The operator of a laser welding head must be able to change its cover glass by hand, in gloves, within two minutes. Design the carrier that brings the glass out sideways.

Zero is the beam axis at the joint above the carrier; y points to the operator, z up.
- The slot in the housing is 48 mm wide and 12 mm deep from z = 0. It runs from y = −26, with 8 mm corner radii, to the housing's face at y = 40. The joint closes it above.
- The glass, in its sealing ring, is 41.96 mm across and 8 mm high, and goes in from above. The beam needs 30 mm clear.
- One knurled M5 screw at x = 0, z = −19 enters the housing's face.

Argon at 0.2 bar lies below the glass. Stray laser light warms everything here. Sixty a year, one per head.

Stray light and heat rule out plastic. The pocket for the glass has to be true, and 60 a year doesn't pay for a die, so the drawer is milled from 6061-T6.

The tray is 47.8 mm wide and 11.9 mm thick, 0.1 mm smaller than the slot on each side and on top. That slides easily and leaves the argon only a narrow way past. Its rear corners repeat the slot's 8 mm radius.

The glass drops into a 42 mm pocket, 8 mm deep, on a floor 3.9 mm thick with a 30 mm hole for the beam. Beside the pocket 2.9 mm of wall remains.

The front is a 6 mm plate that hangs down to z = −25. It stops against the housing's face, which sets the glass on the beam the same way each time. A 5.5 mm hole in it takes the knurled screw.

CAD program (FreeCAD, mm):

```python
"""Glass drawer."""

import FreeCAD as App
import Part
from FreeCAD import Vector

CLEAR = {3: 3.4, 4: 4.5, 5: 5.5, 6: 6.6, 8: 9, 10: 11, 12: 13.5, 16: 17.5, 20: 22}
SNOUT_HALF = 40
WINDOW = (42, 8)
WINDOW_BORE = 30
DRAWER_HALF, DRAWER_END, DRAWER_T, DRAWER_FRONT, DRAWER_SCREW, DRAWER_PLAY = 24, -26, 12, (6, 25), (0, -19), 0.1  # the cover glass is changed in its drawer


def register(level, d, depth, lead):
    """A bore into a face, with its lead-in."""
    bore = Part.makeCylinder(d / 2, depth, Vector(0, 0, level - depth))
    mouth = Part.makeCone(d / 2, d / 2 + lead, lead, Vector(0, 0, level - lead))
    return bore.fuse(mouth)


half = DRAWER_HALF - DRAWER_PLAY
back = DRAWER_END + DRAWER_PLAY
front = SNOUT_HALF + DRAWER_FRONT[0]

drawer = Part.makeBox(2 * half, front - back, DRAWER_FRONT[1] - DRAWER_PLAY, Vector(-half, back, -DRAWER_FRONT[1]))
corners = [e for e in drawer.Edges if e.BoundBox.ZLength > 1 and e.CenterOfMass.y < back + 1]
drawer = drawer.makeFillet(8, corners)

drawer = drawer.cut(Part.makeBox(2 * SNOUT_HALF, 2 * SNOUT_HALF, DRAWER_FRONT[1] - DRAWER_T,
                                 Vector(-SNOUT_HALF, -SNOUT_HALF, -DRAWER_FRONT[1])))
drawer = drawer.cut(Part.makeCylinder(WINDOW_BORE / 2, DRAWER_T, Vector(0, 0, -DRAWER_T)))
drawer = drawer.cut(register(-DRAWER_PLAY, *WINDOW, 0.5))
drawer = drawer.cut(Part.makeCylinder(CLEAR[5] / 2, DRAWER_FRONT[0],
                                      Vector(DRAWER_SCREW[0], SNOUT_HALF, DRAWER_SCREW[1]), Vector(0, 1, 0)))

result = drawer.removeSplitter()
Part.show(result)
```
